This is the turning top of a rotary table that is hired out, so fixtures are changed often. Depths are from its top face, in mm.

- Fixtures: six M5 on a 110 circle, two 4 mm dowels, an 85 g6 spigot up to 5 long.
- Two tapered roller bearings: outer rings 85 across and 14 wide, their backs at 37 and 40. They must not creep.
- A seal 85 across and 8 wide, from 12 to 20, sits in the bore.
- A housing seal's lip runs on a diameter of 100, between 43 and 55. The housing's top is at 43.
- Gear ring: bolts to the lower end, at 57, with eight M3 and two 3 mm dowels on a 92.5 circle. Its 84.96 pilot, 2.5 high, must run true with the bearings.
- Home flag: two M2.5 screws, 8 apart, at 10.5, on a flat 61.5 from the axis.
- Load: 1,000 N at 60 off axis, 48 N m.
- Low inertia; 800 a year.

Worn fixture threads, a seal lip and pressed bearing rings all ask for steel, so I take toughened 42CrMo4 hollow bar. Aluminium would save about 1 kg but gives the lip no lasting surface.

The part is turned and drilled, then both cup seats, the recess, the 100 mm hub and its end face are ground in one holding. That makes the fixture's pilot and the gear's pilot true to the bearings. The cup seats are 84.965 mm for a tight fit. A shoulder 3 mm wide, with a 79 mm bore, separates the cups. Above the upper cup the bore opens to 85 mm, for the seal and the fixture's spigot.

The wall behind the cups is about 7.5 mm. Outside it, a groove 10 mm wide and 29 mm deep comes up from below to cut inertia. It stops 13.5 mm under the top face, because the M5 holes are drilled 11.6 mm deep. The flag's screws also sit above the groove, in solid metal.

The part in build123d (millimetres):

```python
"""Table. z = 0 on its lower end and the top face is at z = 57, so a depth in the brief is 57 - z.

Constants that end in _Z are heights from under the housing, where the table's lower end is at TABLE_Z.
"""

import math
from build123d import *

PITCH = {2: 0.4, 2.5: 0.45, 3: 0.5, 4: 0.7, 5: 0.8, 6: 1, 8: 1.25}  # ISO metric coarse
EDGE = 0.5  # edge break and lead-in
SMALL_EDGE = 0.3
FINE_EDGE = 0.2
TABLE_SEAL = (100, 125, 12)
NUT_SEAL = (70, 85, 8)
SEAL_LEAD, SEAL_LEAD_ANGLE = 0.7, 30  # leads a seal into its bore, and a lip onto its land
SEAL_LEAD_H = SEAL_LEAD / math.tan(math.radians(SEAL_LEAD_ANGLE))
HOUSING_H = 87
TABLE_D, TABLE_H, TABLE_Z = 124, 57, 73
RIM_GAP = 0.5  # over the housing
RECESS_D = NUT_SEAL[1]  # H7 down to the upper cup: the pilot for a fixture's g6 spigot
TABLE_PCD, TABLE_HOLES, TABLE_HOLE_ANGLE = 110, 6, 30
TABLE_THREAD, TABLE_THREAD_DEPTH = 5, 10
TABLE_DOWEL_D, TABLE_DOWEL_DEPTH, TABLE_DOWEL_ANGLE = 4, 8, 105  # H7, for ISO 8734 pins
HUB_D, CUP_SHOULDER_D = TABLE_SEAL[0], 79  # an even wall of 7.5 behind both cups
RING_GROOVE_PCD, RING_GROOVE_W, RING_GROOVE_DEPTH = 110.4, 10, 29  # cuts mass and inertia
HUB_H = HOUSING_H + RIM_GAP - TABLE_Z
TABLE_FACE_Z = TABLE_Z + TABLE_H
MAIN_BEARING = (60, 85, 17, 14, 12.5, 36, 11)  # 32912, back to back
MAIN_BORE, MAIN_OD, MAIN_W, CUP_W = MAIN_BEARING[:4]
SHIM_H = 3
CUP_SEAT_D = MAIN_OD - 0.035
NUT_H = 13.5
NUT_SUNK = 6.5
NUT_Z = TABLE_FACE_Z - NUT_SUNK - NUT_H
SHIM_Z = NUT_Z - MAIN_W - SHIM_H
GEAR_PCD, GEAR_SCREWS, GEAR_THREAD_DEPTH = 92.5, 8, 5.5
GEAR_DOWEL_D = 3
GEAR_DOWEL_DEPTH = 4
GEAR_DOWEL_TIGHT = 0.02
GEAR_DOWEL_ANGLE = 112.5
FLAG_SCREW_Z = 119.5
FLAG_SCREW_Y = 4
FLAG_SEAT_R, FLAG_SEAT_Z, FLAG_SEAT_H, FLAG_THREAD_DEPTH = 61.5, 117, 14, 4


def drilled_depth(thread, depth):
    """The tap drill goes two pitches past the thread."""
    return depth + 2 * PITCH[thread]


def tap_drill(thread):
    return round(thread - PITCH[thread], 2)


def blind_hole(d, depth, lead_in=0):
    """A hole down from each current location."""
    down = (Align.CENTER, Align.CENTER, Align.MAX)
    Cylinder(d / 2, depth, align=down, mode=Mode.SUBTRACT)
    if lead_in:
        Cone(d / 2, d / 2 + lead_in, lead_in, align=down, mode=Mode.SUBTRACT)


def tapped_hole(thread, depth, lead_in=0):
    blind_hole(thread, depth, lead_in)
    blind_hole(tap_drill(thread), drilled_depth(thread, depth))


def underside(z):
    """A work plane that looks down, with the product's x."""
    return Plane(origin=(0, 0, z), x_dir=(1, 0, 0), z_dir=(0, 0, -1))


def left_side(x, z):
    """A work plane that looks towards -x, with its own y upwards."""
    return Plane(origin=(-x, 0, z), x_dir=(0, -1, 0), z_dir=(-1, 0, 0))


def table_profile():
    """Outside and inside as (radius, z), each from the lower end up."""
    r, hub, seat, shoulder, recess = TABLE_D / 2, HUB_D / 2, CUP_SEAT_D / 2, CUP_SHOULDER_D / 2, RECESS_D / 2
    low = SHIM_Z - TABLE_Z
    high = low + SHIM_H
    outside = [(hub - SEAL_LEAD, 0), (hub, SEAL_LEAD_H), (hub, HUB_H), (r - SMALL_EDGE, HUB_H), (r, HUB_H + SMALL_EDGE), (r, TABLE_H - EDGE), (r - EDGE, TABLE_H)]
    inside = [(seat + SMALL_EDGE, 0), (seat, SMALL_EDGE), (seat, low), (shoulder, low), (shoulder, high), (seat, high),
              (seat, high + CUP_W), (recess, high + CUP_W + EDGE), (recess, TABLE_H - EDGE), (recess + EDGE, TABLE_H)]
    return outside, inside


outside, inside = table_profile()
with BuildPart() as table:
    with BuildSketch(Plane.XZ):
        Polygon(*outside, *inside[::-1], align=None)
        with Locations((RING_GROOVE_PCD / 2, HUB_H)):
            Rectangle(RING_GROOVE_W, RING_GROOVE_DEPTH, align=(Align.CENTER, Align.MIN), mode=Mode.SUBTRACT)
    revolve(axis=Axis.Z)
    with Locations((0, 0, TABLE_H)):
        with PolarLocations(TABLE_PCD / 2, TABLE_HOLES, TABLE_HOLE_ANGLE):
            tapped_hole(TABLE_THREAD, TABLE_THREAD_DEPTH, FINE_EDGE)
        with PolarLocations(TABLE_PCD / 2, 2, TABLE_DOWEL_ANGLE):
            blind_hole(TABLE_DOWEL_D, TABLE_DOWEL_DEPTH, SMALL_EDGE)
    with Locations(underside(0)):
        with PolarLocations(GEAR_PCD / 2, GEAR_SCREWS):
            tapped_hole(3, GEAR_THREAD_DEPTH)
        with PolarLocations(GEAR_PCD / 2, 2, -GEAR_DOWEL_ANGLE):
            blind_hole(GEAR_DOWEL_D - GEAR_DOWEL_TIGHT, GEAR_DOWEL_DEPTH, SMALL_EDGE)
    with Locations(left_side(FLAG_SEAT_R, FLAG_SEAT_Z - TABLE_Z)):  # seat of the flag
        Box(TABLE_D, FLAG_SEAT_H, TABLE_D, align=(Align.CENTER, Align.CENTER, Align.MIN), mode=Mode.SUBTRACT)
    with Locations(left_side(FLAG_SEAT_R, FLAG_SCREW_Z - TABLE_Z)), GridLocations(2 * FLAG_SCREW_Y, 0, 2, 1):
        tapped_hole(2.5, FLAG_THREAD_DEPTH)

result = table.part
```
